Inside a small digital gauge, a display glass is pressed forward against its housing, and an elastomer connector must stand upright between circuit board and glass. One part does both jobs. Heights count from the board's face, x and y from the centre of the dial.

The glass is 30 mm wide, from y = -6.7 to 5.8, with its back 5.0 mm up. Foam pads, 3 x 10 x 2 mm, go behind its left and right edges and should be squeezed by about a third. The connector is 18 mm long, 1.5 mm thick and 6.8 mm tall, and is squeezed to 6.0 mm: along the glass's lower edge, up to y = -4.9, only the front pane runs on, and its contacts lie 6.0 mm up. A housing rib at y = -6.9 backs its lower side.

A cell drawer fills x = ±9.75 from y = -3.8 upwards, and its soldered contact reaches x = ±11.8. Screw posts begin at y = 7.05, and the round wall is at r = 16.8. It is dry inside; 20,000 a year.

The drawer comes in from above, so the part is a U: a bar below the drawer and an arm up each side. I mould it in ABS with 1.1 mm walls and slight draft.

The bar's face lies at y = -5.2, which leaves a 1.7 mm slot against the housing's rib. Squeezed from 6.8 to 6.0 mm, the connector thickens from 1.5 to about 1.7 mm, so it fills the slot and cannot lean. Two stops, 18.4 mm apart, keep it in place lengthwise.

The frame is 3.7 mm tall. That leaves 1.3 mm under the glass for the 2 mm pads, a squeeze of 35%. Each arm widens at the top into a 3 mm ledge for its pad; below the ledge it stays thin and clears the cell's contact. The arms end at y = 7, just short of the screw posts. Board and glass trap the part, so it needs no fastening.

The model, in FreeCAD:

```python
"""Display frame. A bar that holds the connector upright, with a stop at each of its ends, and two arms that carry the glass."""

import math

import FreeCAD as App
import Part
from FreeCAD import Vector

DRAFT = 1
LCD_W = 30
LCD_H = 12.5
LCD_Y = -0.45
LCD_PLAY = 0.2
ZEBRA_L = 18
ZEBRA_SLOT = 1.7
MAT_TOP = LCD_Y - LCD_H / 2 - LCD_PLAY
FRAME_T, FRAME_H, FRAME_END = 1.1, 3.7, 7  # its arms end at the upper screw posts
PAD_W = 3
PAD_X = 13.5

bar_y = MAT_TOP + ZEBRA_SLOT
arm_x = (LCD_W - FRAME_T) / 2
stop_x = (ZEBRA_L + 2 * LCD_PLAY + FRAME_T) / 2


def drafted_block(x, y, width, length, depth):
    """Block centred on x that starts at y, and narrows from the top of the frame down."""
    inset = depth * math.tan(math.radians(DRAFT / 2))
    x1, x2 = x - width / 2, x + width / 2
    y1, y2 = y, y + length
    # a wedge narrows along its own Y, which is turned to point down
    block = Part.makeWedge(
        x1, 0, y1, y1 + inset, x1 + inset,
        x2, depth, y2, y2 - inset, x2 - inset,
    )
    block.Placement = App.Placement(
        Vector(0, 0, FRAME_H), App.Rotation(Vector(1, 0, 0), -90)
    )
    return block


bar = drafted_block(0, bar_y, LCD_W, FRAME_T, FRAME_H)

parts = []
for side in (1, -1):
    # arms
    parts.append(drafted_block(side * arm_x, bar_y, FRAME_T, FRAME_END - bar_y, FRAME_H))
    # stops, which run on into the bar
    parts.append(drafted_block(side * stop_x, MAT_TOP, FRAME_T, ZEBRA_SLOT + FRAME_T / 2, FRAME_H))
    # ledges that carry the foam pads
    parts.append(drafted_block(side * PAD_X, bar_y, PAD_W, FRAME_END - bar_y, FRAME_T))

frame = bar.multiFuse(parts).removeSplitter()

result = frame
Part.show(result)
```
